In the shoulder drives of a robot arm, this part holds the motor's stator in line with the gear and leads its heat to the housing; it is made 1,200 times a year and bears less than 1 N m from the motor. Heights are from the inner face of the gear's 84 mm flange, through which twelve M3 screws pass on a 74 mm circle into a housing ledge with a 68 mm bore, and up to 3 mm may be put between flange and ledge, if it also passes the gear's peak torque of 70 N m to the housing. The gear's body, 64 mm across, reaches 28.5 mm; the stator, 60 mm across, fills 39 to 54 mm, with windings 56.4 mm across standing 4.5 mm beyond each end; a brake plate lies at 62 mm on three M2 screws at 31.6 mm radius, and three motor leads, each 1.3 mm thick, leave sideways between stator and plate, midway between two of the flange's screws and, seen from the plate, 20° anticlockwise from one of the plate's.

Line and heat both favour one turned piece of 6061-T6 aluminium. The bores for gear and stator are cut in one chucking, so they run true to each other.

A flange 2.5 mm thick is clamped between gear and ledge by the gear's own screws, which gives the heat a tight path into the housing. The gear's torque takes the same path, by friction: tightened to 1.8 N m, the screws press with about 3,000 N each, and at a friction of 0.15 they hold 12 × 3,000 × 0.15 × 0.037 = 200 N m, against a peak of 70. The tube is 67.9 mm across and slides into the 68 mm bore. Its wall is 2 mm round the gear and 3.9 mm round the stator.

The stator is bonded against a shoulder at 54 mm. This shoulder is only 0.8 mm wide: its 58.4 mm bore stays 1 mm clear of the windings. Above it the wall thickens to 4.8 mm and holds the three M2 threads, 4 mm deep. A notch 6 mm wide, from 56 mm up to the open end, lets the leads out side by side.

The model, in CadQuery:

```python
"""Large stator support. Holds the stator in line with the reducer, and leads its heat to the housing.
The gear flange's inner face, from which the brief's heights are taken, lies at z = -50.5."""

import cadquery as cq

PITCH = {2: 0.4}
CLEAR = {3: 3.4}
GAP = 0.5
SLIP, BOND = 0.08, 0.05  # play on the diameter of each spigot, and of each glued seat
SUPPORT_WALL, SUPPORT_FLANGE, COIL_GAP = 2, 2.5, 1
CARRIER_FLOOR = 1.5
ROTOR_OVER = 2
WHEEL_T = 1.5
WHEEL_GAP = 1
PLATE_T = 3
PLATE_GAP = 1
PLATE_SCREW = 6
PLATE_ANGLE = 40
LEAD_W, LEAD_ANGLE, LEAD_OVER = 6, 180, 2
POST_M = 2

# The origin is on the gear's axis; z points to the brake plate, and the leads leave toward -x.
# housing: from the origin down to its open end
front = 61
# hollow strain wave unit
body, depth, flange, flange_t = 64, 28.5, 84, 7
circle, bolts, bolt_m, phase = 74, 12, 3, 15
in_z = 35.5
# frameless motor
stator, stack, coil, coil_rim = 60, 15, 4.5, 1.8

seat = -front + GAP + bolt_m + flange_t  # the reducer flange's inner face
ledge = seat + SUPPORT_FLANGE
support_r = body / 2 + SUPPORT_WALL
input_z = seat + in_z
stack_z = input_z + CARRIER_FLOOR + ROTOR_OVER
stator_top = stack_z + stack
stop_d = stator - 2 * (coil_rim - COIL_GAP)  # the bore of the shoulder that the stator lies against
wheel_z = stack_z + stack + coil + WHEEL_GAP
plate_z = wheel_z + WHEEL_T + PLATE_GAP
plate_screw_r = body / 2 - 0.4

# Where the motor's leads pass through the wall.
lead_notch = (
    cq.Workplane("XY", origin=(0, 0, stator_top + LEAD_OVER))
    .center(support_r, 0)
    .slot2D(17, LEAD_W)
    .extrude(20)
    .rotate((0, 0, 0), (0, 0, 1), LEAD_ANGLE)
)

r, stop = support_r - SLIP / 2, stator_top
support = (
    cq.Workplane("XZ")
    .polyline([
        (body / 2, seat), (flange / 2, seat), (flange / 2, ledge), (r, ledge),
        (r, plate_z - 0.5), (r - 0.5, plate_z), (stop_d / 2, plate_z),
        (stop_d / 2, stop), ((stator + BOND) / 2, stop),
        ((stator + BOND) / 2, seat + depth + 1), (body / 2, seat + depth + 1),
    ])
    .close()
    .revolve(360, (0, 0, 0), (0, 1, 0))
)

flange_bolts = (
    cq.Workplane("XY", origin=(0, 0, ledge))
    .polarArray(circle / 2, phase, 360, bolts)
    .circle(CLEAR[bolt_m] / 2)
    .extrude(-SUPPORT_FLANGE)
)

# Blind tapped holes, drilled three pitches deeper.
tap_depth = PLATE_SCREW - PLATE_T + 1
plate_screws = (
    cq.Workplane("XY", origin=(0, 0, plate_z))
    .polarArray(plate_screw_r, PLATE_ANGLE, 360, 3)
    .circle(POST_M / 2)
    .extrude(-tap_depth)
)
plate_drills = (
    cq.Workplane("XY", origin=(0, 0, plate_z))
    .polarArray(plate_screw_r, PLATE_ANGLE, 360, 3)
    .circle((POST_M - PITCH[POST_M]) / 2)
    .extrude(-(tap_depth + 3 * PITCH[POST_M]))
)

result = support.cut(flange_bolts).cut(plate_screws).cut(plate_drills).cut(lead_notch)
```
